The door half of a soft-close hinge sits in a 35 mm bore, at most 12.5 mm deep. Origin: bore centre on the door's back face; y away from the door's near edge; depths into the door.

- Two countersunk 3.5 mm wood screws at (±22.5, 9.5). The frame comes within 4.4 mm of the door.
- Pin: 3 mm, along x at y −12.2, 6.2 deep, through an arm end 16.5 mm wide; 25 N any way from the door, and about 70 N into the door from the two spring legs. In a slam the damper's sloping nose adds 208 N: 176 N towards the door's near edge and 110 N outwards from the door.
- Damper: 11.2 mm wide, 2.6 to 10.2 deep, sliding along y. Its 14.8 mm wide wings must stop at y 4.6. Its rod pushes back at y 16.6, 6.4 deep, with 176 N.
- Two spring coils, 6.8 mm diameter, axis y 0, 7.5 deep, x 6.7 to 15.3 each side. Each pushes outwards from the door with 100 N; its leg passes inwards near y −6; its tail hooks at y 7, 6.6 deep.
- A cover clips in at y 9.7, 8 deep.
- 2,000,000 yearly.

Everything here hangs on one thin shell that must leave room both inside and outside itself. I draw it from 0.8 mm DC01 in stages, pierce it afterwards and plate it with nickel.

The shell is 34.8 mm across and 11 mm deep, with its inner floor at 10.2 mm for the damper. At the pin the walls stand 16.8 mm apart, so the arm has 0.3 mm end play. Behind, the well widens to 21 mm.

A step on each side, 3.3 mm down, does three jobs. The coil lies under it and pushes up against it. The damper slides between the pair, 11.7 mm apart. Their rear ends at y 4.6 stop the wings.

Windows in the side walls admit the spring legs and give the tails a sill and the cover's feet a slot. The pin holes are 3.1 mm. Raised ears, 2.5 mm above the door, make depth for the countersunk heads and stay clear of the frame.

The model, in CadQuery:

```python
"""Cup."""

import cadquery as cq

CUP_T, CUP_R, CUP_DEPTH = 0.8, 17.4, 11  # 0.2 under the standard 35 mm hinge bore
FLANGE_R, RIM_R, FLOOR_R = 18.8, 1.3, 1.2
SCREW_X, SCREW_Y = 22.5, 9.5  # standard 45 / 9.5 pattern for 3.5 mm wood screws
SCREW_D, SINK_D, SINK_FOOT = 4.3, 7.9, 4.8
EAR_X, EAR_Y, EAR_W, EAR_L, EAR_R, EAR_TOP, EAR_LIP = 22.3, 9.2, 12, 19, 3.5, 2.5, 0.3
WELL_FRONT, WELL_REAR, WELL_JOG = 8.4, 10.5, (-7, -4)  # inside half widths, and where one runs into the other
WELL_R = CUP_R - CUP_T
STEP_X, STEP_Y, STEP_Z, STEP_R = 5.85, 4.6, -3.3, 1.4  # the two steps over the spring coils
PIVOT_Y = -12.2
PIVOT_Z = -6.2
PIN_HOLE = 3.1
WINDOW_X = STEP_X + 0.5
LEG_WINDOW = (-6, -7.9, 5.4, 8.2)  # y, z, length, height
CLIP_WINDOW = (9.7, -8.3, 3.4, 1)  # takes the cover's foot
HOOK_Y, HOOK_SILL, HOOK_W, HOOK_H = 7, -6.6, 2.6, 3.8  # the spring's tail lies on the sill of this window
HOOK_WINDOW = (HOOK_Y, HOOK_SILL + HOOK_H / 2, HOOK_W, HOOK_H)


def mirrored(corners):
    """A whole outline from its right half."""
    return corners + [(-c[0], *c[1:]) for c in corners[::-1]]


def well_plan():
    sides = mirrored([(WELL_FRONT, -CUP_R), (WELL_FRONT, WELL_JOG[0]), (WELL_REAR, WELL_JOG[1]), (WELL_REAR, CUP_R)])
    plan = cq.Sketch().circle(WELL_R).polygon(sides + sides[:1], mode="i")
    for start, end, radius in ((-CUP_R, PIVOT_Y, 1.5), (*WELL_JOG, 2.5), (SCREW_Y, CUP_R, 4)):
        band = cq.selectors.BoxSelector((-CUP_R, start - 0.1, -1), (CUP_R, end + 0.1, 1))
        plan = plan.reset().vertices(band).fillet(radius)
    return plan.reset().wires().val()


def on_skin(edge, part):
    """Whether the middle of an edge lies on the surface of a part."""
    middle = cq.Vertex.makeVertex(*edge.positionAt(0.5).toTuple())
    return min(middle.distance(shell) for shell in part.shells().vals()) < 1e-3


def cup_form(below):
    """All that lies under the cup's top face (below = 0) or under its underside (below = CUP_T)."""
    top, ear_h = CUP_T - below, EAR_TOP - CUP_T

    outline = well_plan()
    if below:
        outline = outline.offset2D(below)[0]
    blank = (
        cq.Workplane(obj=cq.Solid.extrudeLinear(outline, [], cq.Vector(0, 0, -CUP_DEPTH)))
        .translate((0, 0, top))
        .faces("<Z").edges().fillet(FLOOR_R + below)
    )
    steps = (
        cq.Workplane()
        .pushPoints([(STEP_X + 10, 0, STEP_Z - 10), (-STEP_X - 10, 0, STEP_Z - 10)])
        .box(20 - 2 * below, 2 * (STEP_Y - below), 20 - 2 * below)
        .edges().fillet(STEP_R - below)
    )
    # round the edges where the steps meet the wall and the floor
    well = (
        blank.cut(steps)
        .edges().filter(lambda e: on_skin(e, blank) and on_skin(e, steps))
        .fillet(0.5 + below)
    )

    form = (
        cq.Workplane(origin=(0, 0, -20))
        .box(90, 80, 20 + top, centered=(True, True, False))
        .cut(well)
        .faces(">Z").edges(cq.selectors.BoxSelector((-20, -20, -1), (20, 20, 1)))
        .fillet(RIM_R - below)
    )
    ears = (
        cq.Workplane(origin=(0, 0, top))
        .pushPoints([(EAR_X, EAR_Y), (-EAR_X, EAR_Y)])
        .rect(EAR_W - 2 * below, EAR_L - 2 * below)
        .extrude(ear_h)
        .edges("|Z").fillet(EAR_R - below)
    )
    form = (
        form.union(ears)
        .edges().filter(
            lambda e: abs(e.Center().z - top) < 0.01 and abs(abs(e.Center().x) - EAR_X) < EAR_W / 2 + 1
        )
        .fillet(0.2 + below)
        .edges(">Z").fillet(RIM_R - below)
    )
    for x in (SCREW_X, -SCREW_X):
        sink = cq.Solid.makeCone(
            SINK_FOOT / 2 + 0.45 * below, SINK_D / 2 + 0.45 * below, ear_h, cq.Vector(x, SCREW_Y, top)
        )
        form = form.cut(cq.Workplane(obj=sink))
    return form


flange = (
    cq.Workplane()
    .center(0, EAR_Y)
    .rect(2 * (EAR_X + EAR_LIP) + EAR_W, EAR_L + 2 * EAR_LIP)
    .extrude(CUP_DEPTH + 1, both=True)
    .edges("|Z").fillet(EAR_R + EAR_LIP)
    .union(cq.Workplane().circle(FLANGE_R).extrude(CUP_DEPTH + 1, both=True))
)
screw_holes = (
    cq.Workplane()
    .pushPoints([(SCREW_X, SCREW_Y), (-SCREW_X, SCREW_Y)])
    .circle(SCREW_D / 2)
    .extrude(CUP_DEPTH + 1, both=True)
)
cup = cup_form(0).cut(cup_form(CUP_T)).intersect(flange).cut(screw_holes)

for side in (1, -1):
    wall = cq.Workplane("YZ", origin=(side * WINDOW_X, 0, 0))
    for y, z, length, height in (LEG_WINDOW, CLIP_WINDOW, HOOK_WINDOW):
        window = (
            wall.moveTo(y, z)
            .rect(length, height)
            .extrude(side * WELL_REAR)
            .edges("|X").fillet(0.4)
        )
        cup = cup.cut(window)
    cup = cup.cut(wall.moveTo(PIVOT_Y, PIVOT_Z).circle(PIN_HOLE / 2).extrude(side * WELL_REAR))

result = cup
```
